Two upright posts behind an aircraft seat carry the rear rotor arms, and this beam joins their tops. The posts are aluminium boxes, 100 mm fore and aft by 50 mm across with 2.5 mm walls, on centres 650 mm apart; the finished frame's top is 1,600 mm above the ground. When the rotors pull unevenly, each corner must pass about 500 N·m. At mid-span a box 80 mm wide and 50 mm high butts against the beam's front face, and brings an upward pull of 2.3 kN that acts 0.49 m ahead of the beam's middle. Welded metal yields at 115 MPa. The yearly need is five.

The beam is bent by the corners and twisted by the lift ahead of it, so a closed section suits it. I use a 100 × 50 × 2 mm 6061 box, laid flat: the posts' outside size, with walls half a millimetre thinner. All four walls then meet the posts' walls in a 45° mitre, and no wall ends on an unsupported face.

The corner moment gives 500 N·m / 10,500 mm³ = 48 MPa. The lift twists each half with about 560 N·m, or 30 MPa in shear, and bends the middle by another 36 MPa. All stay well under the 115 MPa of welded metal.

Making it takes two mitre cuts: 700 mm long on top and 600 mm below. The front face is 50 mm high, the same as the box that butts against it, so that joint can be welded on all sides.

CAD program (OpenSCAD, mm):

```openscad
// Roof beam. The origin is its middle, 1,575 mm above the ground; x is forward and z up.

$fn = 96;

BOX_WALL = 2;
RAIL_Y = 325;
POST_W = 100;
POST_D = 50;
eps = 0.01;

// Side view of the beam, with its ends mitred at 45 degrees through RAIL_Y
module mitred_profile() {
    top = RAIL_Y + POST_D / 2;
    bottom = RAIL_Y - POST_D / 2;
    polygon([
        [-bottom, -POST_D / 2],
        [bottom, -POST_D / 2],
        [top, POST_D / 2],
        [-top, POST_D / 2]
    ]);
}

difference() {
    rotate([90, 0, 90])
        linear_extrude(POST_W, center = true)
            mitred_profile();
    cube([
        POST_W - 2 * BOX_WALL,
        2 * RAIL_Y + POST_D + 2 * eps,
        POST_D - 2 * BOX_WALL
    ], center = true);
}
```
